A brake lever in a caster fork needs its pivot. The fork has two parallel sheet walls, 2.28 mm thick and 47.0 mm apart over their outer faces, with 4.7 mm holes in line.

Measured from the mid-plane between them, the lever's two arms are centred at 19.25 mm each side and have slots 4.7 mm wide. A spring with two coils, 5.1 mm inside, also sits on the pivot and must stay free to wind.

Allow 450 N across the pivot, shared by the arms. The lever swings 13 degrees each time the brake is used. The walls must not be squeezed together, as the lever clears each of them by only 0.3 mm at its widest. It is fitted from one side after lever and spring are in place, and never comes out again. Indoors, damp floors; 200,000 a year.

A single cross rivet of 4.5 mm passes walls, lever slots and coils with play. Each arm brings 225 N, about 3.1 mm from the middle of its wall, so the shank bends to 225 x 3.1/8.9 = 78 MPa. Mild steel is enough.

Both ends finish as domed heads, 8 mm across and 2.7 high, which cover the 4.7 mm holes well and leave no edge to catch a shoe. The shank between them is as long as the fork is wide, 47 mm.

I cold-head it from C10C with one head and a plain tail, and zinc plate it. The second head is spun from the tail after fitting. Spinning needs far less force than a straight squeeze, which matters because the shank is unsupported for 42 mm between the walls and they must not be pushed in.

CAD program (FreeCAD, mm):

```python
"""Pivot rivet, as set, with both round heads.

A tail above 0 gives the blank instead: one head, and a plain tail that stands so far out of the far wall.
The rivet lies along z. z = 0 is the outer face of the wall under the first head; the mid-plane between the walls is at z = -LEG_Y.
"""

import math

import FreeCAD as App
import Part
from FreeCAD import Vector

FORK_T = 2.28
BUSH_L = 42
LEG_PLAY = 0.2  # a side, between the fork's wall and the bush in the wheel's hub, to slide the wheel in
LEG_Y = BUSH_L / 2 + LEG_PLAY + FORK_T
RIVET_D = 4.5
HEAD_D = 8
HEAD_H = 2.7
tail = 0

head_r = ((HEAD_D / 2) ** 2 + HEAD_H**2) / (2 * HEAD_H)  # radius of the domed head
half = math.asin(HEAD_D / 2 / head_r) / 2  # angle from the crown to the middle of the arc

outline = Part.makePolygon([
    Vector(0, 0, HEAD_H),
    Vector(0, 0, -LEG_Y),
    Vector(RIVET_D / 2, 0, -LEG_Y),
    Vector(RIVET_D / 2, 0, 0),
    Vector(HEAD_D / 2, 0, 0),
])
dome = Part.Arc(
    Vector(HEAD_D / 2, 0, 0),
    Vector(head_r * math.sin(half), 0, HEAD_H - head_r * (1 - math.cos(half))),
    Vector(0, 0, HEAD_H),
).toShape()
profile = Part.Face(Part.Wire(outline.Edges + [dome]))
rivet = profile.revolve(Vector(0, 0, 0), Vector(0, 0, 1), 360)

if tail:
    shank = Part.makeCylinder(RIVET_D / 2, LEG_Y + tail, Vector(0, 0, -LEG_Y), Vector(0, 0, -1))
    rivet = rivet.fuse(shank).removeSplitter()
    end = min(rivet.Faces, key=lambda f: f.CenterOfMass.z)
    rivet = rivet.makeChamfer(0.8, end.Edges)
else:
    rivet = rivet.fuse(rivet.mirror(Vector(0, 0, -LEG_Y), Vector(0, 0, 1)))

result = rivet
Part.show(result)
```
